At the foot of a prosthetic knee, one clamp has to squeeze the frame's slit spigot onto a slit sleeve, and the sleeve onto the 30 mm shin tube. The spigot is 44.95 mm across and 13 mm high, under a frame about 52 mm wide. From the middle of its lower edge, an M6 clamp screw crosses 21.5 mm behind and 6.5 mm up, in a notch cut through spigot and sleeve. It is tightened to 9.9 N m, and undone whenever the leg's length is changed. The knee goes under a cosmetic cover, so nothing should catch on it. A thousand a year are wanted.

Tightened to 9.9 N m, an M6 screw pulls with about 9.9 / (0.2 × 0.006) = 8.3 kN. The ring is 3.5 mm thick and 13 mm high, so it carries some 180 MPa, which suits aluminium 7075. It is milled from a block, and the screw hole is drilled first, while the block is solid.

The ring is 52 mm across, flush with the frame above. Two lugs reach back to 28 mm behind the axis to surround the screw, and a 3 mm slit parts them. One side has a 6.6 mm clearance hole with an 11 mm spot face for a washer; the other is tapped, and about 12 mm of thread, partly open towards the spigot, holds the screw. The lugs' back edges are rounded 5 mm above and below so that the cover slides over them.

The part in CadQuery (millimetres):

```python
"""Collar."""

import cadquery as cq

END_LEAD = 0.6
CLEARANCE_M6 = 6.6
FOOT_Z = 42
BEAD_Z = 55
SPIGOT_D = 45
CLAMP_Y, CLAMP_Z = -21.5, 48.5
COLLAR_D, LUG_X, LUG_BACK, LUG_R, LUG_FILLET, COLLAR_SLIT, SPOT_D = 52, 20.5, -28, 5, 3.2, 3, 11

COLLAR_H = BEAD_Z - FOOT_Z

collar = (
    cq.Workplane("XY")
    .circle(COLLAR_D / 2)
    .extrude(COLLAR_H)
    .union(
        cq.Workplane("XY")
        .box(2 * LUG_X, -LUG_BACK, COLLAR_H, centered=(True, False, False))
        .translate((0, LUG_BACK, 0))
    )
)
collar = collar.edges("|Z").filter(lambda e: LUG_BACK + 1 < e.Center().y < -1).fillet(LUG_FILLET)
collar = collar.edges("|Z").edges("<Y").fillet(1)

# the lugs are rounded above and below
rounded = (
    cq.Workplane("XY")
    .box(2 * COLLAR_D, 80, COLLAR_H, centered=(True, False, False))
    .edges("|X")
    .fillet(LUG_R)
    .translate((0, LUG_BACK, 0))
)
collar = collar.intersect(rounded)

screw = cq.Workplane("YZ", origin=(COLLAR_D / 2, CLAMP_Y, CLAMP_Z - FOOT_Z))
for d, depth in ((SPOT_D, COLLAR_D / 2 - LUG_X), (CLEARANCE_M6, COLLAR_D / 2), (6, COLLAR_D)):
    collar = collar.cut(screw.circle(d / 2).extrude(-depth))

bore = (
    cq.Workplane("XZ")
    .polyline(
        [
            (0, COLLAR_H),
            (SPIGOT_D / 2 + END_LEAD, COLLAR_H),
            (SPIGOT_D / 2, COLLAR_H - END_LEAD),
            (SPIGOT_D / 2, 0),
            (0, 0),
        ]
    )
    .close()
    .revolve(360, (0, 0, 0), (0, 1, 0))
)
slit = (
    cq.Workplane("XY")
    .box(COLLAR_SLIT, 40, 3 * COLLAR_H, centered=(True, False, True))
    .translate((0, -40, 0))
)

result = collar.cut(bore).cut(slit)
```
